This vessel carries 10 litres of crop chemical under a multicopter. The datum is the centre of its outlet, at the lowest point, with z upward. It hangs from four posts with M5 threads at x = ±73, y = ±100, z = 219 mm, bolted from below; a 7.94 mm sleeve round each bolt takes the clamping force, and a 15 mm washer under its head carries the tank. A filler neck of HDPE, 70 mm across with a 50 mm spigot, joins it at y = −240, z = 221 mm. An HDPE outlet boss with a 20 mm spigot joins it at the datum. Both joints must be leak-tight. Legs and pump leave a radius of 280 mm round the vertical axis. A 3 g landing adds up to 300 N of liquid load. It must drain toward its outlet and stand sun; 100 a year.

A large hollow body at 100 a year suits rotational moulding in sheet-steel shells; a blow mould would cost far more. HDPE resists the chemicals and welds to neck and boss; it must be a UV-stabilised grade, since plain HDPE turns brittle in the sun. The wall is 3 mm.

The body is 382 x 240 mm at its widest and narrows downward to a keel. The keel's floor rises about 40 mm toward its ends, so liquid runs to the outlet in the middle. The hollow measures about 13.7 litres, but the throat's roof lies 11 mm below the body's and traps some 0.9 litres of air, so I estimate 12.8 litres to the brim, to be checked by filling.

Bolts through the full height would be over 200 mm long. Recesses in both long sides stop at z = 194, leaving a 25 mm section for short bolts and room for the key below. Tapered core pins form the bolt holes, 9.5 mm at the narrowest, with plastic all round so they can't leak.

A throat reaches out to the filler, its underside sloping back into the body. The neck and outlet openings are bored after moulding.

CAD program (build123d, mm):

```python
"""Tank."""

import functools
import math
from build123d import *

UP = (Align.CENTER, Align.CENTER, Align.MIN)
DOWN = (Align.CENTER, Align.CENTER, Align.MAX)
BOTH = (-1, 1)
TANK_W, TANK_D, TANK_H, TANK_CORNER, TANK_SHOULDER = 382, 240, 219, 50, 115
TANK_WALL = 3
KEEL_W, KEEL_D, KEEL_RISE, SUMP_W = 370, 70, 43, 90
BELLY_W, BELLY_D, BELLY_CORNER = 270, 76, 30  # at the level of the sump
RECESS_W, RECESS_Y, RECESS_Z, BOSS_W = 190, 86, 194, 102
CORE_DRAFT, PARTING = 2, RECESS_Z + 5  # where the tank shrinks onto its mould; the parting lies above the recesses
FILLER_Y = -240
FILLER_D = 70
FILLER_TOP = 243
FILLER_MOUTH = 50
THROAT_W, THROAT_LOW, THROAT_TOP, THROAT_SLOPE = 62, 147, 208, 20
NECK_H = 22
NECK_SEAT = FILLER_TOP - NECK_H
TANK_BOLTS = [(x * 73, y * 100) for x in BOTH for y in BOTH]
TANK_HOLE = 9.5
OUTLET_D = 20


@functools.cache
def tank_skin():
    """The outside as moulded, before its bolt holes: a rounded belly that narrows to a keel, with a filler throat."""
    with BuildPart() as recess:  # gives the key room under the bolts, on both sides of a boss
        with BuildSketch(Plane.XZ.offset(RECESS_Y)) as window:
            with Locations((0, RECESS_Z)):
                Trapezoid(RECESS_W + 320 * math.tan(math.radians(CORE_DRAFT)), 160, 90 - CORE_DRAFT, align=(Align.CENTER, Align.MAX))
            with Locations((0, TANK_SHOULDER - 3)):
                Rectangle(BOSS_W, 100, align=(Align.CENTER, Align.MIN), mode=Mode.SUBTRACT)
            fillet(window.vertices().group_by(Axis.Y)[-1] + window.vertices().group_by(Axis.Y)[0], 7)
            fillet(window.vertices().filter_by_position(Axis.Y, TANK_SHOULDER - 4, TANK_SHOULDER), 12)
        extrude(amount=60)
        fillet(recess.faces().sort_by(Axis.Y)[-1].edges(), 5)
    with BuildPart() as filler:
        with Locations((0, FILLER_Y, THROAT_TOP)):
            Box(THROAT_W, 145, 90, align=(Align.CENTER, Align.MIN, Align.MAX))
        fillet(filler.edges().filter_by(Axis.Y).group_by(Axis.Z)[-1], 8)
        with Locations((0, FILLER_Y, NECK_SEAT)):
            Cylinder(FILLER_D / 2, NECK_SEAT - THROAT_TOP + 90, align=DOWN)
        fillet(filler.edges(Select.NEW).filter_by(lambda e: e.center().Z > THROAT_TOP - 89), 6)
        split(bisect_by=Plane(Pos(0, -TANK_D / 2, THROAT_LOW) * Rot(-THROAT_SLOPE, 0, 0)))
        fillet([e for e in filler.faces().sort_by(Axis.Z)[0].edges() if e.center().Y < FILLER_Y + 144], 7)
    with BuildPart() as skin:
        with BuildSketch(Plane.XY.offset(TANK_SHOULDER)) as belt:
            RectangleRounded(TANK_W, TANK_D, TANK_CORNER)
        with BuildSketch(Plane.XY.offset(-5)):
            RectangleRounded(BELLY_W, BELLY_D, BELLY_CORNER)
        loft(ruled=True)
        extrude(belt.sketch, amount=TANK_H - TANK_SHOULDER)
        fillet(skin.edges().filter_by(Plane.XY).filter_by_position(Axis.Z, TANK_SHOULDER - 0.1, TANK_SHOULDER + 0.1), 12)
        fillet(skin.edges().group_by(Axis.Z)[-1], 10)
        with BuildSketch(Plane.XY.offset(-5)):  # the keel's ends stand out of the belly
            RectangleRounded(KEEL_W, KEEL_D, 32)
        extrude(amount=TANK_SHOULDER + 15)
        fillet(skin.edges(Select.NEW).filter_by(lambda e: e.bounding_box().max.Z > 0), 6)
        with BuildSketch(Plane.XZ) as floor:
            w = KEEL_W / 2 + 10
            Polygon((-w, -10), (w, -10), (w, KEEL_RISE), (SUMP_W / 2, 0), (-SUMP_W / 2, 0), (-w, KEEL_RISE), align=None)
            fillet(floor.vertices().filter_by_position(Axis.X, -SUMP_W, SUMP_W), 60)
        extrude(amount=TANK_D, both=True, mode=Mode.SUBTRACT)
        fillet(skin.edges(Select.NEW), 8)
        add([recess.part, Rot(0, 0, 180) * recess.part], mode=Mode.SUBTRACT)
        fillet(skin.edges(Select.NEW), 4)
        add(filler.part)
    return skin.part


def core_pin(wall=0):
    """What leaves a bolt hole: two pins that taper toward the parting; wall: with the plastic round them."""
    waist, slope = TANK_HOLE / 2 + wall, math.tan(math.radians(CORE_DRAFT))
    with BuildPart() as pin:
        with BuildSketch(Plane.XZ):
            Polygon((0, RECESS_Z), (waist + slope * (PARTING - RECESS_Z), RECESS_Z), (waist, PARTING), (waist + slope * (TANK_H - PARTING), TANK_H), (0, TANK_H), align=None)
        revolve(axis=Axis.Z)
    return pin.part


with BuildPart() as tank:
    add(tank_skin())
    add(offset(tank_skin(), -TANK_WALL, mode=Mode.PRIVATE), mode=Mode.SUBTRACT)
    with Locations(*TANK_BOLTS):
        add(core_pin(TANK_WALL))
        add(core_pin(), mode=Mode.SUBTRACT)
    with Locations((0, FILLER_Y, NECK_SEAT)):
        Hole(FILLER_MOUTH / 2, TANK_WALL + 1)
    Cylinder(OUTLET_D / 2, TANK_WALL + 1, align=UP, mode=Mode.SUBTRACT)

result = tank.part
```
